- Joins a hanging drive unit to its steering bearing, and is the gear that steers it.
- Datum: the steering axis and the flat top of the gear case below; x to the left, y rearward.
- Case: M10 threads at (72, 0), (72, ±72) and (108, ±25) mm.
- Bearing 160 x 295 x 35 mm above. Its outer ring turns with this part and has twelve holes for M10 on a 270 mm circle. Its inner ring stands still and ends within 240 mm.
- Steering pinion: module 3, 22 teeth, axis 198 mm away, from 28 to 58 mm above the datum. Steering torque at the table up to 300 N m. An encoder's pinion with the same teeth and centre distance meshes from 33 to 49 mm.
- A stop bar hangs below on two M10 at y -75 and -105 mm.
- Cables pass through the middle within a 90 mm circle.
- Load 4.7 kN, and 2.8 kN of drive force 415 mm below. 40 a year.

Centre distance and pinion fix the gear: 2 x 198 / 3 - 22 = 110 teeth. I cut them on the turntable itself, so bearing seat and teeth share one axis. The piece is turned and hobbed from 42CrMo4.

The teeth are 25 mm wide. At 300 N m they carry 300 / 0.165 = 1,820 N, about 55 MPa at the root. Below them the body is turned to 318 mm, under the 322.5 mm root circle, so the hob runs out freely.

The bearing's outer ring sits in a 295 mm recess, with 13.7 mm of metal left behind the teeth. A further recess, 243 mm wide and 3 mm deep, keeps the standing inner ring clear. The five screws to the case are counterbored so that their heads end 1 mm under that recess. A 100 mm bore passes the cables.

The model, in FreeCAD:

```python
"""Turntable."""

import math
import FreeCAD as App
import Part
from FreeCAD import Vector

SLEW = (3, 22, 110)
BACKLASH = 0.05
HANG_SCREWS = [(72, 0), (72, 72), (72, -72), (108, 25), (108, -25)]
TABLE_TEETH = 30
HANG_SEAT = 11
TABLE_H = 55
RING_SEAT = 25
RING, RING_PCD = (160, 295, 35), (184, 270)
DOG_SCREWS = [(0, -75), (0, -105)]
CLEAR = {3: 3.4, 4: 4.5, 5: 5.5, 6: 6.6, 8: 9, 10: 11, 12: 13.5, 16: 17.5}
Z = Vector(0, 0, 1)


def holes(shape, d, points, start, end):
    return shape.cut([Part.makeCylinder(d / 2, end - start, Vector(x, y, start)) for x, y in points])


def circle(pcd, count, start=0):
    return [(pcd / 2 * math.cos(a), pcd / 2 * math.sin(a)) for a in (math.radians(start + 360 * k / count) for k in range(count))]


def turned(start, outside, inside, edge=0.5):
    """The half section of a turned piece. Steps are (diameter, z where it ends); outer corners get a lead-in chamfer."""
    def side(steps, out):
        points, z = [], start
        for k, (d, end) in enumerate(steps):
            for other, at, way in ((k - 1, z, 1), (k + 1, end, -1)):
                drop = out * (d - steps[other][0]) / 2 if 0 <= other < len(steps) else edge
                c = min(edge, drop)
                points += [(d / 2 - out * c, at), (d / 2, at + way * c)][::way] if c > 0 else [(d / 2, at)]
            z = end
        return points
    points = [Vector(x, 0, z) for x, z in side(outside, 1) + side(inside, -1)[::-1]]
    return Part.Face(Part.makePolygon(points + points[:1]))


def involute(module, teeth):
    """A 20 degree spur gear as a hob cuts it, with a tooth on +x."""
    pitch, angle = module * teeth / 2, math.radians(20)
    base, root, tip = pitch * math.cos(angle), pitch - 1.25 * module, pitch + module
    low = max(base, pitch - 0.9 * module)
    inv = lambda a: math.tan(a) - a
    half = lambda r: (math.pi / 2 - BACKLASH) / teeth + inv(angle) - inv(math.acos(min(base / r, 1)))
    point = lambda r, a: Vector(r * math.cos(a), r * math.sin(a), 0)
    toe = min(half(low) + 0.17 * module / root, math.pi / teeth - 0.08 * module / root)
    flank = [(root, toe), *((r, half(r)) for r in (low, (low + tip) / 2, tip))]
    edges = []
    for k in range(teeth):
        a = 2 * math.pi * k / teeth
        up = [point(r, a - h) for r, h in flank]
        down = [point(r, a + h) for r, h in reversed(flank)]
        edges += [
            Part.LineSegment(up[0], up[1]).toShape(),
            Part.Arc(up[1], up[2], up[3]).toShape(),
            Part.Arc(up[3], point(tip, a), down[0]).toShape(),
            Part.Arc(down[0], down[1], down[2]).toShape(),
            Part.LineSegment(down[2], down[3]).toShape(),
            Part.Arc(down[3], point(root, a + math.pi / teeth), point(root, a + 2 * math.pi / teeth - toe)).toShape(),
        ]
    return Part.Face(Part.Wire(edges))


def tip_d(module, teeth):
    return module * (teeth + 2)


def cut_teeth(shape, module, teeth, start, end):
    gear = involute(module, teeth)
    gear.translate(Z * start)
    blank = Part.makeCylinder(tip_d(module, teeth) / 2 + 1, end - start, Z * start)
    return shape.cut(blank.cut(gear.extrude(Z * (end - start))))


section = turned(0, [(318, TABLE_TEETH), (tip_d(SLEW[0], SLEW[2]), TABLE_H)], [(100, RING_SEAT - 3), (243, RING_SEAT), (RING[1] + 0.04, TABLE_H)], 1)
table = section.revolve(Vector(0, 0, 0), Z, 360)
# The seam of the turned faces sits in a tooth gap
table.rotate(Vector(0, 0, 0), Z, 180 / SLEW[2])
table = cut_teeth(table, SLEW[0], SLEW[2], TABLE_TEETH, TABLE_H)
table = holes(table, 10, circle(RING_PCD[1], 12, 15) + DOG_SCREWS, 0, RING_SEAT)
table = holes(table, CLEAR[10], HANG_SCREWS, 0, RING_SEAT)
table = holes(table, 17.5, HANG_SCREWS, HANG_SEAT, RING_SEAT)

result = table
Part.show(result)
```
